Please design the body that joins a clear dome to a rear cap and keeps a moving camera dry at 400 m, 4 MPa. Distances run aft from the dome's centre.

The acrylic dome has its wall between 54 and 61 mm radius and a flange out to 68 mm, which seats at 6 mm. A clamping ring holds it with eight M4 screws on a 73 mm radius. The cap seats at 95 mm. Its spigot fits a 112 mm bore for 12 mm, with an O-ring 6.5 mm in, and it has six M4 screws on a 60.5 mm radius. A clamp 25 mm wide, for 130 mm diameter, grips the body at 65 mm.

The camera's works are built on the cap and reach 53 mm from the axis; the body is slid over them from the front. Acrylic cracks where it is loaded unevenly. Ten a year, in seawater.

The dome is the delicate neighbour. At depth the sea presses it on with about 4 × π × 64² = 51 kN, so its whole wall must stand on metal. The front face is solid from 54 to 62.6 mm radius, and the groove for a 2.5 mm O-ring lies outside that, under the flange.

The body is turned from thick 6061-T6 tube and hard anodised. Its outside is 130 mm for the clamp, its bore 112 mm for the cap. The stress is only 4 × 65 / 9 = 29 MPa; the 9 mm wall is there because the cap's M4 threads sit in it. At the front the bore narrows to 108 mm to carry the dome's inner edge, and still passes the works with 1 mm to spare.

A flange of 77.5 mm radius and 16 mm thickness takes the ring's screws, threaded 10 mm deep. The rear mouth is 0.7 mm wider in radius, to lead the O-ring in.

CAD program (CadQuery, mm):

```python
"""Camera housing. The dome's whole wall stands on metal; its O-ring lies further out, under the flange.

z points forward from the dome's centre, so the brief's distances aft are negative here.
"""

import math
import cadquery as cq

PITCH = {2: 0.4, 3: 0.5, 4: 0.7, 5: 0.8, 6: 1, 8: 1.25, 10: 1.5}
GROOVE = {2: (1.6, 2.7), 2.5: (2, 3.3), 3.5: (2.8, 4.7)}  # O-ring cord: depth from the sealed face, width
MOUTH, RAMP = 0.7, 2  # the sealing bore is so much wider in radius at its mouth; the O-ring is squeezed on the ramp behind
DOME_IN_R = 54
DOME_FLANGE_T = 6
RING_R = 77.5
RING_SCREW_R = 73
RING_SCREWS = 8
CAMERA_R, CAMERA_BORE_R, CAMERA_L, CAMERA_FLANGE_END, DOME_SEAT_END, DOME_SEAL_R = 65, 56, 95, 22, 14, 64.25
CAMERA_FILLET_R = 3
CAMERA_SCREW_R = 60.5
CAMERA_SCREWS = 6


def tapped(d, depth):
    """A blind thread; its tap drill runs two pitches deeper."""
    core, floor = round(d - PITCH[d], 1) / 2, depth + 2 * PITCH[d]
    return (
        cq.Workplane("XZ")
        .polyline([(0, 0), (d / 2, 0), (d / 2, -depth), (core, -depth), (core, -floor), (0, -floor - core / math.tan(math.radians(59)))])
        .close()
        .revolve(360, (0, 0, 0), (0, 1, 0))
        .val()
    )


face = -DOME_FLANGE_T
depth, width = GROOVE[2.5]

piece = (
    cq.Workplane("XZ")
    .moveTo(DOME_IN_R, face)
    .lineTo(RING_R, face)
    .lineTo(RING_R, -CAMERA_FLANGE_END)
    .lineTo(CAMERA_R + CAMERA_FILLET_R, -CAMERA_FLANGE_END)
    .tangentArcPoint((CAMERA_R, -CAMERA_FLANGE_END - CAMERA_FILLET_R), relative=False)
    .lineTo(CAMERA_R, -CAMERA_L)
    .lineTo(CAMERA_BORE_R + MOUTH, -CAMERA_L)
    .lineTo(CAMERA_BORE_R, RAMP - CAMERA_L)
    .lineTo(CAMERA_BORE_R, -DOME_SEAT_END - RAMP)
    .lineTo(DOME_IN_R, -DOME_SEAT_END)
    .close()
    .revolve(360, (0, 0, 0), (0, 1, 0))
)

groove = (
    cq.Workplane("XY", origin=(0, 0, face))
    .circle(DOME_SEAL_R + width / 2)
    .circle(DOME_SEAL_R - width / 2)
    .extrude(-depth)
)

screw_hole = tapped(4, 10)
ring_holes = (
    cq.Workplane("XY", origin=(0, 0, face))
    .polarArray(RING_SCREW_R, 22.5, 360, RING_SCREWS)
    .eachpoint(lambda loc: screw_hole.moved(loc), useLocalCoordinates=True)
)
camera_holes = (
    cq.Workplane(cq.Plane(origin=(0, 0, -CAMERA_L), xDir=(1, 0, 0), normal=(0, 0, -1)))
    .polarArray(CAMERA_SCREW_R, 30, 360, CAMERA_SCREWS)
    .eachpoint(lambda loc: screw_hole.moved(loc), useLocalCoordinates=True)
)

result = piece.cut(groove).cut(ring_holes).cut(camera_holes)
```
